In a small holding brake, built 12,000 times a year, a friction disc must turn with the shaft but slide along it by 0.1 mm; the hub joins the two and passes on 0.6 N·m with less than 1° of play. The shaft is 6 mm across with a flat 0.5 mm deep that begins in a step, and a circlip groove for a 6 mm shaft starts 4 mm behind that step. Taking the step as datum, the disc lies from 0.6 mm in front to 2.4 mm behind, its bore still free to suit the hub. The hub goes on last, from behind, through a 15 mm hole in a fixed plate.

A square drives the disc and lets it slide. At 10.6 mm with 1.5 mm corners it measures 13.8 mm across the corners, so it passes the 15 mm hole. The larger the square, the smaller the angle that a given play allows. With 0.04 mm of play, half on each side, and flats that reach 3.8 mm from their middle, the disc turns 0.02 / 3.8, or 0.3°, each way: 0.6° in all.

The plan is the same all along, shaft flat included, so the hub is pressed and sintered. Only the four outer flats are ground, because the play depends on them.

It is 4 mm long, the distance from the shaft's step to the circlip. The bore is 0.05 mm clear all round, room for retaining compound that takes up the slack on the flat. Chamfers at the front, outside and in the bore, find the disc and the shaft blind. The bore's chamfer is 6.7 mm wide at its mouth and narrows at 45°, so the hub can go 0.35 mm forward of the step before it stops there. That does no harm: its front still lies 0.25 mm behind the disc's, and the compound holds it where it sets.

CAD program (CadQuery, mm):

```python
"""Brake hub."""

import math

import cadquery as cq

LEAD_IN = 0.3
TAIL_D = 6
FLAT_DEPTH = 0.5
HUB_SQUARE = 10.6
HUB_CORNER_R = 1.5
HUB_L = 4


def hub_bore():
    r = TAIL_D / 2 + 0.05
    flat_y = TAIL_D / 2 - FLAT_DEPTH + 0.05
    flat_x = math.sqrt(r**2 - flat_y**2)
    return (
        cq.Workplane("XY")
        .moveTo(-flat_x, flat_y)
        .threePointArc((0, -r), (flat_x, flat_y))
        .close()
        .extrude(HUB_L)
    )


stock = 0

lead_in = cq.Solid.makeCone(TAIL_D / 2 + 0.05 + LEAD_IN, TAIL_D / 2 - 0.05, LEAD_IN + 0.1)

hub = (
    cq.Workplane("XY")
    .box(HUB_SQUARE + 2 * stock, HUB_SQUARE + 2 * stock, HUB_L, centered=(True, True, False))
    .edges("|Z")
    .fillet(HUB_CORNER_R + stock)
    .faces("<Z")
    .edges()
    .chamfer(0.5 + stock)
    .cut(hub_bore())
    .cut(cq.Workplane(obj=lead_in))
)

result = hub
```
